This is the right half of the insulating box in which one pole of a 600 V breaker puts out arcs of up to 22 kA; 6,000 are needed a year. Measured from the pole's middle plane, the seat on the base behind and the feet of the arc plates, eleven steel plates, 2 mm thick, 55 wide and 70 high, stand at 8 mm pitch from 110 mm ahead of the seat, the contact swings out to 113 mm ahead, and two M4 screws cross 122 ahead and 46 up, and 14 ahead and 51 up. The contacts reach up to 22.4 mm from the middle, and from 40 mm below the feet downward the base stands 14 mm further forward. To hold the box down, the base has a pocket 47 to 56 mm below the feet, opening 14 mm ahead of the seat and 24 to 34 mm from the middle, a 12 mm thick bar presses on the front 12.5 mm below the feet and 130 mm ahead of the seat, and box and hood together have 41 mm to the side.

The wall must stand arc heat, insulate and hold steel plates in line, which suits a glass-filled polyester moulding compound. It is compression-moulded with the mould opening across the pole, so the core forms the whole chamber, whose walls have draft.

The half is 32.75 mm deep and the chamber 24.75 mm, which leaves an 8 mm side wall. Eleven grooves, 2.2 mm wide, take the plates' edges. The chamber's front wall follows the swinging contact, and the chamber is open below for the contacts and above for the gas.

A tongue 6 mm long hooks into the base's pocket, because the arc's pressure lifts the box. A recess in front takes the bar. Thick corners are cored out so they cure evenly. The screw holes narrow from 5.2 mm at the middle plane to 4.5 mm at the outside, loose enough for M4 screws through two moulded halves.

The part in CadQuery (millimetres):

```python
"""Right chute liner.

x = 0 is the pole's middle plane, y = 340 the seat on the base behind, and z = 432 the feet of the arc plates; y grows toward the base."""

import math
import cadquery as cq

CLEAR = {3: 3.4, 4: 4.5, 5: 5.5, 6: 6.6, 8: 9, 10: 11}
DRAFT = 1
LONG_DRAFT = 0.6
POST_Y = 340
SEAT_Y = 326
CHUTE_SEAT = POST_Y
LEDGE_Z = 392
UPPER_TOP = 466
CHUTE_HALF = 32.75
CHUTE_IN = 24.75
CHUTE_TOP = 514
CHUTE_BOLTS = [(218, 478), (326, 483)]
STACK_Y, SPLITTER_T, SPLITTER_HALF, SPLITTER_Z = [230 + 8 * k for k in range(11)], 2, 27.5, (432, 502)  # nine splitters between two arc runners
RETAINER_Z = 419.5
RETAINER_T = 12
RECESS_Y = 210
TONGUE_L = 6
TONGUE_Z = (376, 385)


def box(u0, u1, v0, v1, radius=0):
    return [(u0, v0, radius), (u1, v0, radius), (u1, v1, radius), (u0, v1, radius)]


def outline(x, corners, inset=0):
    """Closed wire in (y, z) at x, of corners (u, v) or (u, v, radius), drawn in by inset."""
    spots = [cq.Vector(c[0], c[1]) for c in corners]
    area = sum(a.x * b.y - a.y * b.x for a, b in zip(spots, spots[1:] + spots[:1]))
    rounds = []
    for k, (corner, spot) in enumerate(zip(corners, spots)):
        radius = corner[2] if len(corner) > 2 else 0
        back, on = (spots[k - 1] - spot).normalized(), (spots[(k + 1) % len(spots)] - spot).normalized()
        middle = (back + on).normalized()
        half = back.getAngle(on) / 2
        # an outer corner loses radius as it moves in, an inner corner gains it
        shift = math.copysign(inset, area * (on.x * back.y - on.y * back.x))
        spot = spot + middle * (shift / math.sin(half))
        if radius:
            radius -= shift
            reach = radius / math.tan(half)
            rounds.append([spot + back * reach, spot + middle * (radius / math.sin(half) - radius), spot + on * reach])
        else:
            rounds.append([spot])

    path = cq.Workplane("YZ", origin=(x, 0, 0)).moveTo(rounds[0][0].x, rounds[0][0].y)
    for k, arc in enumerate(rounds):
        if k and (arc[0] - rounds[k - 1][-1]).Length > 1e-6:
            path = path.lineTo(arc[0].x, arc[0].y)
        if len(arc) == 3:
            path = path.threePointArc((arc[1].x, arc[1].y), (arc[2].x, arc[2].y))
    return path.close().val()


def drafted(corners, depth):
    """Solid from x = 0 toward +x, narrowing by DRAFT."""
    inset = depth * math.tan(math.radians(DRAFT))
    return cq.Workplane(obj=cq.Solid.makeLoft([outline(0, corners), outline(depth, corners, inset)], True))


def liner_rooms():
    """The recess for the retainer, and the arc chamber, which clears the open arm by 4.5 degrees"""
    chamber = [(225.5, 330), (220.5, 358, 5), (217.5, 391, 5), (213, 402, 5), (215, 428, 5), (224, 446, 5), (224, 520), (320, 520), (320, 470, 3), (333, 455, 3), (333, 330)]
    recess = box(200, RECESS_Y, RETAINER_Z - RETAINER_T / 2 - 0.7, RETAINER_Z + RETAINER_T / 2 + 0.7)
    return [drafted(corners, depth) for corners, depth in ((chamber, CHUTE_IN), (recess, 26))]


face = [(221, 335, 2), (217, 355, 10), (208, 372, 8), (215, 388, 8), (205, 402, 6), (205, 431, 6), (214, 445, 8), (204, 478, 6), (207, CHUTE_TOP, 2)]
vent = [(223, CHUTE_TOP), (223, CHUTE_TOP - 6, 2), (314, CHUTE_TOP - 6, 2), (314, CHUTE_TOP)]
low, high = TONGUE_Z[0] + 0.2, TONGUE_Z[1] + 0.2
tongue = [(SEAT_Y - 1, high, 0.8), (SEAT_Y + TONGUE_L, high, 2), (SEAT_Y + TONGUE_L, low, 2), (SEAT_Y - 1, low, 0.8)]
back = [(CHUTE_SEAT - 2, CHUTE_TOP, 8), (CHUTE_SEAT, UPPER_TOP), (CHUTE_SEAT, LEDGE_Z), (SEAT_Y - 1, LEDGE_Z, 1), *tongue, (SEAT_Y - 1, 335, 2)]
cored = [box(211, 219, 485, 504, 2), [(211, 471, 2), (215, 456, 1.5), (219, 456, 1.5), (219, 471, 2)], box(325, 333, 490, 508, 2), box(326, 334, 467, 476, 2)]

liner = drafted(face + vent + back, CHUTE_HALF)
for room in liner_rooms():
    liner = liner.cut(room)
for corners in cored:
    liner = liner.cut(drafted(corners, CHUTE_IN))

slots = (
    cq.Workplane("YZ", origin=(CHUTE_IN, 0, 0))
    .pushPoints([(y + SPLITTER_T / 2, (SPLITTER_Z[0] + SPLITTER_Z[1] + 0.2) / 2) for y in STACK_Y])
    .rect(SPLITTER_T + 0.2, SPLITTER_Z[1] + 0.2 - SPLITTER_Z[0])
    .extrude(SPLITTER_HALF + 0.1 - CHUTE_IN)
)
liner = liner.cut(slots)

bolt_radius = (CLEAR[4] + 0.7) / 2
bolt_end = bolt_radius - CHUTE_HALF * math.tan(math.radians(LONG_DRAFT))
for y, z in CHUTE_BOLTS:
    bolt = cq.Solid.makeCone(bolt_radius, bolt_end, CHUTE_HALF, cq.Vector(0, y, z), cq.Vector(1, 0, 0))
    liner = liner.cut(cq.Workplane(obj=bolt))

result = liner
```
